- Closes the battery hatch in the belly of a toy quadcopter; it may open only with a tool.
- Datum: floor under the craft at mid-body, z up, nose toward −y, mm.
- Hatch: 18.6 wide, y −19.3 to 19.5, corner radius 1.1, in a floor from z 7.7 to 8.65.
- Ahead of the hatch the floor's inner face is free to y −21 over x ±5.
- At the rear the hatch runs on through the floor, 5.4 wide, to a round end centred at y 21.5. Above the floor a round seat there, 5.3 across, ends at z 9.8, with a 1.1 pilot hole going up for a 1.4 × 5 screw (head 2.7 × 1.16).
- Cell: 17.5 × 27, 5.3 g, centre y −3.5, underside z 9.25. A foam pad 16 × 8 × 0.8 lies under its middle.
- In a flat fall from 1 m this piece alone stops the cell.
- Cooling air for the electronics enters here.
- 200,000 a year, indoor use.

Stopping the cell decides the shape: 0.0053 kg × 9.81 × 1 m is 0.05 J, which the door must take by bending lengthwise between its two ends. ABS, injection moulded 1 mm thick, is tough enough not to break, but not springy enough to come back quite flat. At the bow estimated below, over the 40.8 mm from the floor's edge to the screw, the ribs' lower edges lie 1 mm from the neutral axis and stretch by 12 × 1 × 3.8 / 40.8² = 2.7%; ABS yields at 2 to 2.5%.

The ten vents, each 9 × 1.2 mm, run lengthwise and so leave unbroken strips from end to end. Four ribs, 0.6 mm high, stiffen the strips between them on the underside. The vents lie in two groups, fore and aft of the foam pad, so it does not cover them.

At the nose end an 8 mm wide tongue reaches 1.5 mm over the floor. At the other end one screw sits in a cup that fills the round seat; its head stays flush with the belly. I estimate a bow of up to 3.8 mm in the fall, which draws the tongue back 0.9 mm. That leaves 0.6 mm of hold, or less as the ribs yield and let the door bow further, and needs a drop test.

The model, in FreeCAD:

```python
"""Cell door."""

import math
import FreeCAD as App
import Part
from FreeCAD import Vector

WALL = 0.9
GAP = 0.1
BELLY_Z = 7.7
HEAD_RECESS_D = 3.2
CLEAR_D = 1.6
DOOR_WIDTH, DOOR_FRONT, DOOR_REAR, DOOR_CORNER, DOOR_THICK = 18.4, -19.2, 19.4, 1, 1
DOOR_TOP = BELLY_Z + DOOR_THICK
TONGUE_WIDTH = 8
TONGUE_LENGTH = 1.6
TONGUE_THICK = 1.25
DOOR_SCREW_Y = 21.5
DOOR_CUP_D = 5.2
DOOR_SEAT_Z = 8.9
DOOR_CUP_TOP = DOOR_SEAT_Z + WALL
VENT_Y, VENT_PITCH, VENT_COUNT, VENT_SIZE = (-12.4, 12.4), 2.6, 5, (9, 1.2)
VENT_DRAFT = 3
DOOR_RIB_SIZE, DOOR_RIB_HEIGHT, DOOR_RIB_DRAFT = (37.6, 1.2), 0.6, 3  # between the vents, on the underside


def door_plate():
    x, r = DOOR_WIDTH / 2, DOOR_CUP_D / 2
    outline = Part.makePolygon([
        Vector(-r, DOOR_SCREW_Y, BELLY_Z),
        Vector(-r, DOOR_REAR, BELLY_Z),
        Vector(-x, DOOR_REAR, BELLY_Z),
        Vector(-x, DOOR_FRONT, BELLY_Z),
        Vector(x, DOOR_FRONT, BELLY_Z),
        Vector(x, DOOR_REAR, BELLY_Z),
        Vector(r, DOOR_REAR, BELLY_Z),
        Vector(r, DOOR_SCREW_Y, BELLY_Z),
    ])
    end = Part.Arc(
        Vector(r, DOOR_SCREW_Y, BELLY_Z),
        Vector(0, DOOR_SCREW_Y + r, BELLY_Z),
        Vector(-r, DOOR_SCREW_Y, BELLY_Z),
    ).toShape()
    plate = Part.Face(Part.Wire(outline.Edges + [end])).extrude(Vector(0, 0, DOOR_THICK))
    corners = [
        e for e in plate.Edges
        if abs(abs(e.CenterOfMass.x) - x) < 1e-4 and abs(e.BoundBox.ZLength - DOOR_THICK) < 1e-4
    ]
    return plate.makeFillet(DOOR_CORNER, corners)


def slot_wire(x, y, z, length, width):
    """A slot outline that runs along y."""
    r = width / 2
    h = length / 2 - r
    a, b = Vector(x + r, y - h, z), Vector(x + r, y + h, z)
    c, d = Vector(x - r, y + h, z), Vector(x - r, y - h, z)
    return Part.Wire([
        Part.LineSegment(a, b).toShape(),
        Part.Arc(b, Vector(x, y + h + r, z), c).toShape(),
        Part.LineSegment(c, d).toShape(),
        Part.Arc(d, Vector(x, y - h - r, z), a).toShape(),
    ])


def drafted_slot(x, y, size, height, draft):
    """A slot from the belly plane that narrows towards its far end."""
    length, width = size
    inset = 2 * abs(height) * math.tan(math.radians(draft))
    return Part.makeLoft([
        slot_wire(x, y, BELLY_Z, length, width),
        slot_wire(x, y, BELLY_Z + height, length - inset, width - inset),
    ], True, True)


def row(count):
    """The x positions of a centred row at the vents' pitch."""
    return [(i - (count - 1) / 2) * VENT_PITCH for i in range(count)]


def make_cell_door():
    """Its tongue hooks over the floor at the nose end, and one screw in a cup holds the other.
    It carries the cell in a hard landing, so its vents and ribs run lengthwise."""
    top, root, cup = DOOR_TOP + TONGUE_THICK, DOOR_FRONT + DOOR_THICK, DOOR_CUP_D / 2 - GAP / 2
    tip, head = DOOR_FRONT - TONGUE_LENGTH, HEAD_RECESS_D / 2 - GAP

    profile = [(root, DOOR_TOP), (root - 0.5, top), (tip, top), (tip, DOOR_TOP + 0.3), (tip + 0.5, DOOR_TOP)]
    points = [Vector(-TONGUE_WIDTH / 2, y, z) for y, z in profile]
    tongue = Part.Face(Part.makePolygon(points + points[:1])).extrude(Vector(TONGUE_WIDTH, 0, 0))

    rim_z = DOOR_CUP_TOP - 0.3
    cup_side = Part.makeCone(cup, cup - GAP, rim_z - DOOR_TOP, Vector(0, DOOR_SCREW_Y, DOOR_TOP))
    cup_rim = Part.makeCone(cup - GAP, cup - 0.4, DOOR_CUP_TOP - rim_z, Vector(0, DOOR_SCREW_Y, rim_z))
    door = door_plate().multiFuse([tongue, cup_side, cup_rim]).removeSplitter()

    recess = Part.makeCone(head + GAP / 2, head, DOOR_SEAT_Z - BELLY_Z, Vector(0, DOOR_SCREW_Y, BELLY_Z))
    clear = Part.makeCylinder(CLEAR_D / 2, DOOR_CUP_TOP - BELLY_Z, Vector(0, DOOR_SCREW_Y, BELLY_Z))
    door = door.cut(recess).cut(clear)

    vents = [drafted_slot(x, y, VENT_SIZE, DOOR_THICK, VENT_DRAFT) for y in VENT_Y for x in row(VENT_COUNT)]
    door = door.cut(Part.makeCompound(vents))

    middle = (DOOR_FRONT + DOOR_REAR) / 2
    ribs = [drafted_slot(x, middle, DOOR_RIB_SIZE, -DOOR_RIB_HEIGHT, DOOR_RIB_DRAFT) for x in row(VENT_COUNT - 1)]
    return door.multiFuse(ribs).removeSplitter()


result = make_cell_door()
Part.show(result)
```
